Your part joins a lead-screw nut to a soil probe and slides along three rods in a tilting mast. It must push 500 N and pull 1,000 N in sea water. The screw has a lead of 3 and an efficiency of 30 %.

Datum: mast centre line at pivot height; across, then up.
- Rods: 8 across, at ±38; 76 and 0; 142. Slit plastic clip bushes fit holes 10 across and 10 deep.
- Plastic nut behind and probe flange in front: both at 0; 96, 54 across, with four M4 on a 44 circle at 0, 90, 180 and 270°. The nut has a 21.8 spigot, 9 long.
- Side plates: inner faces at ±52. An end switch at 58 up stands 0.3 proud of one and must sense the carriage from 1 to 1.5 away.
- A 30 mm zinc disc with an M5 screw must touch its metal, clear of the nut.

Twelve a year.

Nut and probe share one axis and one screw pattern, so the force passes straight through the plate and hardly bends it. The rods guide it and stop it turning. At 1,000 N, a screw of 3 lead and 30 % efficiency twists with 1.6 N m, or about 21 N on rods 76 apart.

That lets me laser-cut it from 10 mm 6061-T6 plate, which the clip bushes need anyway. The three bush holes and the 22 seat of the nut are then reamed.

The outline is a rounded triangle round the rods. It is 101 wide, which leaves 1.5 to each side plate and puts its edge 1.2 from the switch.

The plastic bushes and nut cut the carriage off from the mast's metal, so it carries its own zinc disc. The nut's flange reaches down to 69. A tab below the plate puts the disc's centre at 52, 2 clear of it.

The model, in CadQuery:

```python
"""Carriage."""

import cadquery as cq

CLEAR = {3: 3.4, 4: 4.5, 5: 5.5, 6: 6.6, 8: 9}
PROBE_Z = 96
RODS = ((-38, 76), (38, 76), (0, 142))
CARRIAGE_T = 10
CARRIAGE_W = 101
CARRIAGE_LOW = 50
PROBE_BORE = 22
FLANGE_PCD = 44
CARRIAGE_ANODE_Z, CARRIAGE_TAB = 52, 17  # the carriage slides on plastic, so it carries its own zinc, on a tab under the nut


def mirrored(*points):
    """The right half of an outline, and its left half."""
    return [*points, *[(-p[0], *p[1:]) for p in points[::-1] if p[0]]]


tab = (CARRIAGE_TAB, CARRIAGE_ANODE_Z - CARRIAGE_TAB, 10), (CARRIAGE_TAB, CARRIAGE_LOW, 3)
corners = mirrored(*tab, (CARRIAGE_W / 2, CARRIAGE_LOW, 2), (CARRIAGE_W / 2, 80, 12), (0, 184, 18))

part = cq.Workplane("XY").polyline([(x, y) for x, y, r in corners]).close().extrude(CARRIAGE_T)
for x, y, r in corners:
    part = part.edges("|Z").edges(cq.selectors.NearestToPointSelector((x, y, CARRIAGE_T / 2))).fillet(r)

part = (
    part.faces(">Z").workplane(origin=(0, 0, CARRIAGE_T))
    .pushPoints(RODS).hole(10)
    .faces(">Z").workplane(origin=(0, PROBE_Z, CARRIAGE_T))
    .hole(PROBE_BORE)
    .faces(">Z").workplane(origin=(0, PROBE_Z, CARRIAGE_T))
    .polarArray(FLANGE_PCD / 2, 0, 360, 4).hole(CLEAR[4])
    .faces(">Z").workplane(origin=(0, CARRIAGE_ANODE_Z, CARRIAGE_T))
    .hole(5)
)

result = part
```
